A small motor in a toy spider drives a 28-tooth crown gear at right angles, at a ratio of 28:9, with up to 1 mN m and 6,500 rpm, and this gear on its shaft makes the link. Measured forward from the motor's front face, the knurled 1.5 mm shaft ends at 4.1 mm, a 4 mm bearing nose takes up the first 0.9 mm, the crown's teeth lie from 2.05 to 2.9 mm, and the crown's hub blocks the way from 5.9 mm on. Those teeth are module 0.4, 20°, with tips 1.64 mm and roots 2.42 mm from the shaft's axis; the tunnel round the shaft is 5.6 mm wide and greased, and 300,000 toys a year need one each.

Nine teeth of module 0.4 give the ratio, and the question is whether enough material stays round the shaft. With a profile shift of +0.4 the root circle is 2.92 mm across, which leaves 0.73 mm over the bore. The tips reach 2.32 mm from the axis, 0.1 mm short of the crown's roots.

It is moulded in acetal, which runs quietly on another plastic gear when greased. The load is small: 0.96 mN m at 1.8 mm is 0.53 N, some 5 MPa in a tooth over the crown's 0.85 mm width.

The bore is 1.45 mm, a 0.05 mm press on the knurled shaft, and 2.6 mm deep. Its floor stops the shaft, so every gear ends up 1.5 mm from the motor, clear of the nose, without a gauge. The closed end adds 0.9 mm and finishes 5.0 mm out, 0.9 mm short of the crown's hub. The mould's gate sits on that free face.

CAD program (FreeCAD, mm):

```python
"""Pinion. X runs along the shaft, away from the motor; X = 0 is the bore's mouth, 1.5 mm in front of the motor's front face."""

import math
import FreeCAD as App
import Part
from FreeCAD import Vector

MODULE, PRESSURE_ANGLE, SHIFT, BACKLASH, PINION_ADDENDUM = 0.4, 20, 0.4, 0.07, 0.9
PINION_TEETH = 9
BORE_LEAD_IN = 0.2
PINION_GRIP = 0.05
MOTOR_SHAFT_D = 1.5
PINION_L = 2.6
PINION_END = 0.9


def involute(angle):
    return math.tan(angle) - angle


def half_tooth(teeth, shift, radius):
    """Half the angle that a tooth takes at that radius."""
    alpha = math.radians(PRESSURE_ANGLE)
    base = MODULE * teeth / 2 * math.cos(alpha)
    return (math.pi / 2 + 2 * shift * math.tan(alpha) - BACKLASH / MODULE / 2) / teeth + involute(alpha) - involute(math.acos(min(base / radius, 1)))


def toothed(teeth, shift):
    """The outline of an involute gear, with one tooth on its first axis."""
    pitch = MODULE * teeth / 2
    root, tip = pitch + MODULE * (shift - 1.25), pitch + MODULE * (shift + PINION_ADDENDUM)
    low = max(root, pitch * math.cos(math.radians(PRESSURE_ANGLE)))
    radii = [low + (tip - low) * t for t in (0, 0.4, 1)]
    at = lambda r, a: Vector(0, r * math.cos(a), r * math.sin(a))
    edges = []
    for k in range(teeth):
        mid, step = 2 * math.pi * k / teeth, 2 * math.pi / teeth
        rise, fall = ([at(r, mid + side * half_tooth(teeth, shift, r)) for r in radii] for side in (-1, 1))
        foot = half_tooth(teeth, shift, low)
        gap = [fall[0], *([at(root, mid + foot), at(root, mid + step - foot)] if low > root else []), at(low, mid + step - foot)]
        edges += [Part.Arc(*rise).toShape(), Part.makeLine(rise[-1], fall[-1]), Part.Arc(*fall[::-1]).toShape(), *map(Part.makeLine, gap, gap[1:])]
    return Part.Face(Part.Wire(edges))


def bore(d, mouth, floor):
    """A bore that runs from its mouth toward +X, with a lead-in at the mouth."""
    axis = Vector(1, 0, 0)
    start = mouth + BORE_LEAD_IN
    lead_in = Part.makeCone(d / 2 + BORE_LEAD_IN, d / 2, BORE_LEAD_IN, Vector(mouth, 0, 0), axis)
    hole = Part.makeCylinder(d / 2, floor - start, Vector(start, 0, 0), axis)
    return hole.fuse(lead_in).removeSplitter()


def make_pinion():
    pinion = toothed(PINION_TEETH, SHIFT).extrude(Vector(PINION_L + PINION_END, 0, 0))
    # the shaft stops on the floor of its bore
    return pinion.cut(bore(MOTOR_SHAFT_D - PINION_GRIP, 0, PINION_L))


result = make_pinion()
Part.show(result)
```
